In a hand winch this small gear sits on a 14 mm hexagon of the crank shaft and drives a wheel of 45 teeth, module 3, 20 degrees, shifted by -0.35, with its axis 84.3 mm away. Measured from the wheel's inner face, the wheel spans 0 to 6 mm, a 5 mm pawl drops into the same teeth from 1 to 6 mm, a clip ends at 0.45 mm, and a bush flange of 28 mm diameter at 11 mm has to stop the shaft's end thrust through this gear. The ratio must lie between 3.2 and 5.0, a hard push on the crank gives 40 N m, end play can cut the shared tooth width to 4.5 mm, and the pawl clicks over every tooth, outdoors and in grease.

Eleven teeth give 45/11 = 4.09. Unshifted they would be undercut; avoiding that takes a shift of at least (17 - 11)/17 = 0.35, and this gear has 0.45.

The worst load is 40 N m at the 20.6 mm tip radius, or 1.94 kN. It acts about 5.8 mm above a foot 5.5 mm thick and 4.5 mm long, and bends it to about 500 MPa. With the pawl's blows on top, that calls for 42CrMo4 at 38 HRC.

The gear is 10 mm wide, more than the wheel, so that it reaches from the clip to the bush flange and acts as the shaft's thrust collar.

The hexagonal hole is 14.25 mm across flats, with room for hardening distortion and zinc, and its corners are rounded at 0.8 mm. About 6 mm of metal remains between those corners and the tooth roots. It is turned, broached and hobbed from bar.

The part in CadQuery (millimetres):

```python
"""Pinion. z = 0 is its face by the clip, 0.7 mm from the wheel's inner face; z runs toward the bush flange."""

from math import acos, cos, degrees, hypot, pi, radians, sin, tan
import cadquery as cq

MODULE, PRESSURE_ANGLE, BACKLASH, ROOT_R = 3, 20, 0.3, 1
PINION_TEETH, PINION_SHIFT, PINION_R, PINION_T = 11, 0.45, 20.6, 10
HEX_AF = 14
HEX_PLAY = 0.25


def polar(r, angle):
    return (r * cos(radians(angle)), r * sin(radians(angle)))


def toothed(teeth, shift, tip, thickness):
    """An involute wheel with a tooth on +x."""
    alpha, step = radians(PRESSURE_ANGLE), 360 / teeth
    base, root = MODULE * teeth / 2 * cos(alpha), MODULE * (teeth / 2 - 1.25 + shift)
    foot = max(base, root + 0.45 * MODULE)
    half = (pi / 2 + 2 * shift * tan(alpha) - BACKLASH / 2 / MODULE) / teeth + tan(alpha) - alpha
    flank = [(r, degrees(half - tan(acos(base / r)) + acos(base / r))) for r in (foot + (tip - foot) * f for f in (0, 0.15, 0.4, 0.7, 1))]
    wheel = cq.Workplane("XY").moveTo(*polar(foot, -flank[0][1]))
    for k in range(teeth):
        rising, falling = ([polar(r, k * step + way * a) for r, a in flank] for way in (-1, 1))
        left, right = k * step + flank[0][1], (k + 1) * step - flank[0][1]
        wheel = (
            wheel.spline(rising[1:], includeCurrent=True)
            .threePointArc(polar(tip, k * step), falling[-1])
            .spline(falling[-2::-1], includeCurrent=True)
            .lineTo(*polar(root, left))
            .lineTo(*polar(root, right))
        )
        if k < teeth - 1:
            wheel = wheel.lineTo(*polar(foot, right))
    return (
        wheel.close()
        .extrude(thickness)
        .edges("|Z")
        .filter(lambda e: hypot(e.Center().x, e.Center().y) < (root + foot) / 2)
        .fillet(ROOT_R)
    )


seat = (
    cq.Workplane("XY")
    .polygon(6, (HEX_AF + HEX_PLAY) / cos(pi / 6))
    .extrude(PINION_T)
    .edges("|Z")
    .fillet(0.8)
)

pinion = toothed(PINION_TEETH, PINION_SHIFT, PINION_R, PINION_T).cut(seat)

result = pinion
```
